Each end of a toy car's two axles needs a support under the chassis plate. The datum is the point on the plate's underside midway between two pilot holes for 2 mm screws, which lie 5 mm apart along the car and 2.5 mm inside the plate's edge. The 2 mm steel axle crosses the car 3.45 mm below the datum and turns at up to about 950 rpm. A collar on it runs 3.35 mm outboard of the datum and needs 0.25 mm of play. At one corner the tip of another 2 mm screw comes through the plate 3.75 mm inboard of one of the holes. The axle's height and its place along the car set a gear mesh, so both must repeat closely. A child's hand puts up to 17.5 N upward on the support, and a knocked wheel 15 N inward through the collar. Pupils fit it with a screwdriver and may touch its edges. The yearly need is 800,000.

At 800,000 a year a progressive die is the cheapest way to a repeatable hole, and thin steel can serve as the bearing itself. The bracket is an angle of 0.5 mm DC01, 9.5 mm wide, tumbled and nickel plated.

The axle runs in a 2.1 mm punched hole, 0.1 mm over the rod. The hole's edge stays 1.4 mm below the end of the bend, so bending does not pull it oval. A second hole sits 3.2 mm lower. The upright's outer face is 3.1 mm from the screws, which leaves the collar its 0.25 mm. The foot ends 2.4 mm inboard and misses the other screw's tip by 0.35 mm.

The screw holes are a close 2.1 mm, because the screws locate the axle. The 15 N knock bends the foot there: 15 x 3.2 = 48 N mm over 5.3 mm of steel is about 217 MPa, close to DC01's yield, so the knock should be tested.

The model, in CadQuery:

```python
"""Axle bracket. The foot hangs under z = 0, its holes on the x axis; the upright stands toward +y."""

from math import acos, atan2, cos, degrees, hypot, radians, sin
import cadquery as cq

GRID = 5
SCREW_CLEAR = 2.1  # close, as the screws locate the bracket, and so the gear mesh
BRACKET_T, BRACKET_R, BRACKET_W = 0.5, 0.5, 9.5
BRACKET_OUT, BRACKET_IN = 3.1, 2.4  # from the screw holes to the upright's outside, and to the foot's edge
AXLE_DROP, SPARE_DROP = 3.45, 6.65  # the upright's two holes, below the plate
BRACKET_SHOULDER, BRACKET_TIP_R = 1.8, 2.2
BEARING_D = 2.1  # the 2 mm axle runs in it


def polar(r, angle):
    return r * cos(radians(angle)), r * sin(radians(angle))


def bracket_flank():
    """Where the upright's flank meets its round tip: (from the middle, below the plate)."""
    run, rise = BRACKET_W / 2, BRACKET_SHOULDER - SPARE_DROP
    x, drop = polar(BRACKET_TIP_R, degrees(atan2(rise, run) + acos(BRACKET_TIP_R / hypot(run, rise))))
    return x, SPARE_DROP + drop


flank_x, flank_drop = bracket_flank()
inside, depth = BRACKET_OUT - BRACKET_T, SPARE_DROP + BRACKET_TIP_R + 1

angle = (
    cq.Workplane("YZ")
    .polyline([(-BRACKET_IN, 0), (-BRACKET_IN, -BRACKET_T), (inside, -BRACKET_T), (inside, -depth),
               (BRACKET_OUT, -depth), (BRACKET_OUT, 0)])
    .close()
    .extrude(BRACKET_W / 2, both=True)
    .edges(cq.selectors.NearestToPointSelector((0, BRACKET_OUT, 0)))
    .fillet(BRACKET_R + BRACKET_T)
    .edges(cq.selectors.NearestToPointSelector((0, inside, -BRACKET_T)))
    .fillet(BRACKET_R)
)

outline = (
    cq.Workplane("XZ")
    .moveTo(flank_x, -flank_drop)
    .lineTo(BRACKET_W / 2, -BRACKET_SHOULDER)
    .lineTo(BRACKET_W / 2, 0)
    .lineTo(-BRACKET_W / 2, 0)
    .lineTo(-BRACKET_W / 2, -BRACKET_SHOULDER)
    .lineTo(-flank_x, -flank_drop)
    .threePointArc((0, -SPARE_DROP - BRACKET_TIP_R), (flank_x, -flank_drop))
    .close()
    .extrude(BRACKET_W, both=True)
)

bearings = (
    cq.Workplane("XZ")
    .pushPoints([(0, -AXLE_DROP), (0, -SPARE_DROP)])
    .circle(BEARING_D / 2)
    .extrude(BRACKET_W, both=True)
)

screws = cq.Workplane("XY").rarray(GRID, 1, 2, 1).circle(SCREW_CLEAR / 2).extrude(-BRACKET_T)

result = angle.intersect(outline).cut(bearings).cut(screws)
```
